Our support inside a casing has four steel legs, and a bolt-on plate lengthens each. Crews change these plates in a tight bore, where they can reach the front of the leg but can't hold nuts behind it. Give me what the screws pull against.

Measure along the leg from the bar's axis, and sideways from the radial line through it. The leg's rear face is flat from 410 to its tip at 610 mm. At the tip it spans from −94 to +68 mm sideways. Four M16 screws come through at 495 and 578 mm along, each at −78 and +52 mm sideways, and stand 21.5 mm out of the rear face. They are tightened to 60 kN each. The joint must hold 16 kN along the leg by friction.

Four legs a machine makes 80 a year. Outdoor use.

One plate with four threads takes the place of four loose nuts and can't turn when the screws are tightened from the front. It is S355, sawn or cut from 30 mm plate, drilled, tapped M16 right through, welded to the leg and painted with it.

Two 8 mm fillet welds hold this plate to the leg's rear face, each 40 mm long: one on each long side, midway between the screws, where the leg is at least 14 mm wider than the plate. Without them, nothing would hold it once all four screws are out to change the bolt-on one. It weighs 7 kg and would drop behind the leg, where the crew can't reach to put it back. The welds are laid before painting, with the four screws in to line up the threads. Steel this thick chills a small weld, which can then crack, so leg and plate are first warmed to 100 °C. The leg's designer is asked to leave the leg unpainted until then.

The screws engage over 21.5 mm, 1.3 times their diameter, which suits structural steel. The 30 mm thickness leaves 8.5 mm beyond their ends, so they stay covered. Four screws at 60 kN and a friction of 0.15 hold 36 kN against the 16 asked.

The outline follows the leg: 162 mm wide, offset with the holes, and flush with the tip at 610 mm. It runs inward to 420 mm, within the flat. The corners are rounded to 4 mm.

CAD program (FreeCAD, mm):

```python
"""Backing plate."""

import FreeCAD as App
import Part
from FreeCAD import Vector


def grid(us, vs):
    return [(u, v) for u in us for v in vs]


INSIDE_TIP, PAD_FROM, LEG_W, LEG_OFF, BACKING_T = 610, 410, 162, -13, 30
LEG_ROWS = (LEG_OFF - 65, LEG_OFF + 65)
LEG_BOLTS = grid((495, 578), LEG_ROWS)

# Takes the screws of the bolt-on plate, behind the leg; a short weld on each long side holds it there
plate = Part.makeBox(
    INSIDE_TIP - PAD_FROM - 10,
    LEG_W,
    BACKING_T,
    Vector(PAD_FROM + 10, LEG_OFF - LEG_W / 2, -BACKING_T),
)
corners = [e for e in plate.Edges if e.BoundBox.ZLength > BACKING_T / 2]
plate = plate.makeFillet(4, corners)
holes = [Part.makeCylinder(16 / 2, BACKING_T + 2, Vector(x, y, -BACKING_T - 1)) for x, y in LEG_BOLTS]
result = plate.cut(holes)

Part.show(result)
```
